Under a floor robot's lid lies a tray that catches spilt water and carries the lid's hinges. Datum: centre line, drive axle (y + backward), underside of the tray (z = 0).

- Supports: M3 at (±110, −169), M4 at (±200, 100), foam pads at (±55, 290).
- Body rim: half width 227, y −287 to 330, top at z 16.
- A tank 315 wide, y −147 to 85, lifts out through it.
- Filler neck, 32 across, at (−187, 20); a foam collar round it, 41 outside, is to seal the gap.
- Two 16 mm controls: (−121.5, −222), (156, −186). Screen cable: (0, 261).
- Hinge screws: x ±50 and ±74, y 131 and 147, seats at z 24; 12 N m in all.
- Rear cover screws: (±140, 165), (±60, 299), seats at z 16.
- Spill hose at (−156, −184.5).
- 2,000 a year.

Spilt water must not run into the tank well or onto the electronics, so the tray is one ABS moulding with a 3 mm floor and a wall all round, 15 inside the body's skin at its foot. Rims 6 high surround the tank's opening, 320 × 237, and the cable's port. The filler's hole is 38 wide, so it squeezes the 41 mm collar and is sealed. A spout, its bore 4.9 at the floor and 5.4 at its lower end, leads the water into the hose.

The hinges load it most. With screw rows 16 apart, 12 N m is at most 12 / 0.016 / 4 = 188 N a screw. Each screw has a boss, 8.5 across. Ribs 1.3 thick at their tops run from the bosses sideways toward the M4 supports and back toward the pads, so the thin floor doesn't carry the moment alone. The two sideways ribs end 10 short of the side walls, and those toward the pads 10 short of the rear wall, so water behind them drains round their ends to the spout. Sideways ribs from wall to wall would stand at least 8 above the floor and hold it back, and once it was 6 deep it would run over the rim of the cable's port. Only the three cells between the screw rows stay shut, because the ribs there tie the rows together. They are 19 deep and keep up to 40 ml in all until it dries; any more runs over onto floor that drains.

Bosses for the rear cover stand on the same floor. The core forms the inside with ribs and bosses, and the wall leans outward to release. Its top turns out into a flange.

CAD program (FreeCAD, mm):

```python
"""Top tray. Heights count from the ground: the tray's underside, z = 0 in the brief, lies at z = 478 here."""

import math
import FreeCAD as App
import Part
from FreeCAD import Vector

SIDES = (1, -1)
FAR = 450  # beyond the robot's front, back and sides
DRAFT = 1  # degrees, on moulded faces
BLEND = 0.5  # the radius of a moulding's inside corners, as a share of its wall


def polar(radius, angle, u=0, v=0):
    return u + radius * math.cos(math.radians(angle)), v + radius * math.sin(math.radians(angle))


def pairs(*places):
    """Each place and its twin across u = 0."""
    return [(side * u, v) for u, v in places for side in SIDES]


WALL = 3  # of the covers
SEAM_Y = 56  # front shell meets rear shell; the body is widest here
RIM_Z = 494
RIM = (227, -287, 330, 3.35)  # half width, front, back and fullness
BACK_FULLNESS = 2.32
SIDE_LEAN = 0.8  # degrees by which the flanks close in toward the nose
HINGE_Y = 117
HINGE_X = 62
RIB_T = 1.3
RIB_GAP = 10  # from the tray's ribs to its wall, so that water behind them drains to the spout
BOSS_D, PILOT, CLEAR = 8.5, 3.4, 4.6  # for 4.2 thread-forming screws
HINGE_HOLES = 24
HINGE_ROWS = (14, 30)
DECK_SCREWS, DECK_SEAT_Z = [(140, 165), (60, 299)], 494  # beside the screen
SCREEN_PORT = (-20, 20, 253, 269, 6)  # x from and to, y from and to, radius
POST_Y = 100
POST_TOP_X = 200
TRAY_Z = 478
TRAY_SCREW = (110, -169)
FILLER = (-187, 20)
FILLER_HOLE = 38
TRAY_INSET = (15, 5)
TRAY_OPENING = (-160, 160, -149, 88, 10)
UPSTAND, SPILL_AT, SPILL_D, SPILL_Z = (6, 2), (-156, -184.5), (9, 5.4), 458  # rims keep spilt water on the tray, and a spout leads it away
MAIN_SWITCH, PANEL_THREAD = (-121.5, -222), 16  # under the lid; M16 x 1
RELEASE_AT = (156, -186)
TRAY_FLANGE_Z, HINGE_FOOT_Z = RIM_Z - WALL, 502


def outline(z, opening, out=0):
    """The closed wire of a rounded rectangle, larger all round by so much."""
    u0, u1, v0, v1, r = opening
    centres = [(u0 + r, v0 + r), (u1 - r, v0 + r), (u1 - r, v1 - r), (u0 + r, v1 - r)]
    corners = []
    for k, (u, v) in enumerate(centres):
        corners.append([Vector(*polar(r + out, 180 + 90 * k + turn, u, v), z) for turn in (0, 45, 90)])
    edges = []
    for corner, following in zip(corners, corners[1:] + corners[:1]):
        edges.append(Part.Arc(*corner).toShape())
        edges.append(Part.LineSegment(corner[2], following[0]).toShape())
    return Part.Wire(edges)


def prism(points, along):
    return Part.Face(Part.makePolygon(points + points[:1])).extrude(along)


def rod(start, end, u, v, d, draft=0):
    """A round bar, hole or boss of diameter d at its start; with draft it narrows toward its end."""
    base, way, long = Vector(u, v, start), Vector(0, 0, math.copysign(1, end - start)), abs(end - start)
    if draft:
        return Part.makeCone(d / 2, d / 2 - long * math.tan(math.radians(draft)), long, base, way)
    return Part.makeCylinder(d / 2, long, base, way)


def holes(start, end, places, d, draft=0):
    return [rod(start, end, u, v, d, draft) for u, v in places]


def flank(y, out=0):
    """The x of the rim's skin at y; 0 beyond its ends."""
    half, front, back, n = RIM
    half, ahead, behind = half + out, SEAM_Y - front + out, back - SEAM_Y + out
    if y > SEAM_Y:
        n = BACK_FULLNESS
        return half * max(1 - ((y - SEAM_Y) / behind) ** n, 0) ** (1 / n)
    return (half - (SEAM_Y - y) * math.tan(math.radians(SIDE_LEAN))) * max(1 - ((SEAM_Y - y) / ahead) ** n, 0) ** (1 / n)


def reach(x_dir, y_dir, out=0):
    """How far the rim's skin lies from the centre line at the seam, in a level direction."""
    low, high = 0, 2 * FAR
    for _ in range(40):
        middle = (low + high) / 2
        if abs(middle * x_dir) < flank(SEAM_Y + middle * y_dir, out):
            low = middle
        else:
            high = middle
    return low


def rim_outline(z, out):
    """The whole plan of the body's rim, laid at a height."""
    half = []
    for k in range(25):
        c, s = polar(1, 270 + k * 7.5)
        c *= 0.8
        r = reach(c, s, out)
        half.append(Vector(c * r, SEAM_Y + s * r, z))
    edges = []
    for side in SIDES:
        spline = Part.BSplineCurve()
        spline.interpolate(
            Points=[Vector(side * p.x, p.y, z) for p in half[::side]],
            Parameters=[float(k) for k in range(len(half))],
            InitialTangent=Vector(side, 0, 0),
            FinalTangent=Vector(-side, 0, 0),
        )
        edges.append(spline.toShape())
    return Part.Wire(edges)


def hinge_screws(way_y):
    """Those of the leaves ahead of the pin (-1), or behind it."""
    return [(side * HINGE_X + hand * HINGE_HOLES / 2, HINGE_Y + way_y * row) for side in SIDES for hand in SIDES for row in HINGE_ROWS]


def hinge_lines():
    return sorted({x for x, _ in hinge_screws(1)})


def tray_outline(z, depth):
    return rim_outline(z, -TRAY_INSET[0] - depth + (z - TRAY_Z) * math.tan(math.radians(3 * DRAFT)))


def tray_wall(depth, low, high):
    """The top tray's wall, depth into it, between two heights."""
    return Part.makeLoft([tray_outline(z, depth) for z in (low, high)], True, True)


def tray_bend(depth, start, end):
    """Where the wall bends, from one height to another: up and outward into the flange, or down and inward into the floor."""
    turns = [polar(1, angle) for angle in (0, 25, 50, 75)]
    radius = (end - start) / turns[-1][1]
    return Part.makeLoft([tray_outline(start + radius * s, depth - radius * (1 - c)) for c, s in turns], True, False, False, 8)


def tray_ribs():
    """They lead the hinges' moment to the posts and to the pads."""
    top = HINGE_FOOT_Z - 2
    front, rear = [HINGE_Y + row for row in HINGE_ROWS]
    lean = (top - TRAY_Z) * math.tan(math.radians(0.6))

    def rib(at):
        foot, tip = RIB_T / 2 + lean, RIB_T / 2
        return [(at - foot, TRAY_Z + 1), (at + foot, TRAY_Z + 1), (at + tip, top), (at - tip, top)]

    cross_side = [(-220, TRAY_Z), (220, TRAY_Z), (220, TRAY_Z + 8), (150, top), (-150, top), (-220, TRAY_Z + 8)]
    long_side = [(0, TRAY_Z), (0, top), (rear, top), (320, TRAY_Z + 8), (320, TRAY_Z)]
    cross_limit = prism([Vector(x, 0, z) for x, z in cross_side], Vector(0, FAR, 0))
    long_limit = prism([Vector(-FAR, y, z) for y, z in long_side], Vector(2 * FAR, 0, 0))
    ribs = []
    for at in (front, rear):
        ribs.append(prism([Vector(-FAR, y, z) for y, z in rib(at)], Vector(2 * FAR, 0, 0)).common(cross_limit))
    for at in hinge_lines():
        ribs.append(prism([Vector(x, front, z) for x, z in rib(at)], Vector(0, FAR - front, 0)).common(long_limit))
    # the ribs' ends lean back from the wall, so that the core releases
    ends = [rim_outline(z, -TRAY_INSET[0] - WALL - RIB_GAP - (z - TRAY_Z) * math.tan(math.radians(DRAFT))) for z in (TRAY_Z, HINGE_FOOT_Z)]
    return ribs[0].multiFuse(ribs[1:]).removeSplitter().common(Part.makeLoft(ends, True, True))


def upstand(opening):
    high, thick = UPSTAND
    slope = high * math.tan(math.radians(DRAFT))
    outside = Part.makeLoft([outline(floor, opening, thick), outline(floor + high, opening, thick - slope)], True, True)
    inside = Part.makeLoft([outline(floor, opening), outline(floor + high, opening, slope)], True, True)
    return outside.cut(inside)


def spill_bore():
    return rod(SPILL_Z, TRAY_Z + WALL, *SPILL_AT, SPILL_D[1], 0.6)


floor, bend = TRAY_Z + WALL, BLEND * WALL
openings = (TRAY_OPENING, SCREEN_PORT)

tray = tray_wall(0, floor, TRAY_FLANGE_Z - bend)
tray = tray.multiFuse([tray_bend(0, floor, TRAY_Z), tray_bend(0, TRAY_FLANGE_Z - bend, TRAY_FLANGE_Z)])
tray = tray.fuse(Part.Face(rim_outline(TRAY_FLANGE_Z, -TRAY_INSET[1])).extrude(Vector(0, 0, WALL - 0.5)))
tray = tray.cut([tray_wall(WALL, floor + bend, RIM_Z), tray_bend(WALL, floor + bend, floor)])
tray = tray.multiFuse([upstand(opening) for opening in openings] + [rod(TRAY_Z, SPILL_Z, *SPILL_AT, SPILL_D[0], 0.6)])
tray = tray.cut([Part.Face(outline(TRAY_Z, opening)).extrude(Vector(0, 0, WALL)) for opening in openings])
tray = tray.removeSplitter()

# the feet of the upstands and of the spout
feet = [outline(floor, opening, UPSTAND[1]) for opening in openings]
feet.append(Part.Wire(Part.makeCircle(SPILL_D[0] / 2, Vector(*SPILL_AT, TRAY_Z))))
corners = [e for e in tray.Edges if any(all(foot.distToShape(v)[0] < 0.01 for v in e.Vertexes) for foot in feet)]
tray = tray.makeFillet(BLEND * UPSTAND[1], corners)

tray = tray.fuse(tray_ribs())
for places, top in ((hinge_screws(1), HINGE_FOOT_Z), (pairs(*DECK_SCREWS), DECK_SEAT_Z)):
    tray = tray.multiFuse(holes(top, floor - 1, places, BOSS_D, -0.6)).removeSplitter()
    tray = tray.cut(holes(top, floor - 0.5, places, PILOT, 0.55))
tray = tray.cut([
    rod(TRAY_Z, floor, *FILLER, FILLER_HOLE),
    spill_bore(),
    *holes(TRAY_Z, floor, [MAIN_SWITCH, RELEASE_AT], PANEL_THREAD + 0.2),
    *holes(TRAY_Z, floor, pairs(TRAY_SCREW), 3.8),
    *holes(TRAY_Z, floor, pairs((POST_TOP_X, POST_Y)), CLEAR + 0.4),
])

result = tray
Part.show(result)
```
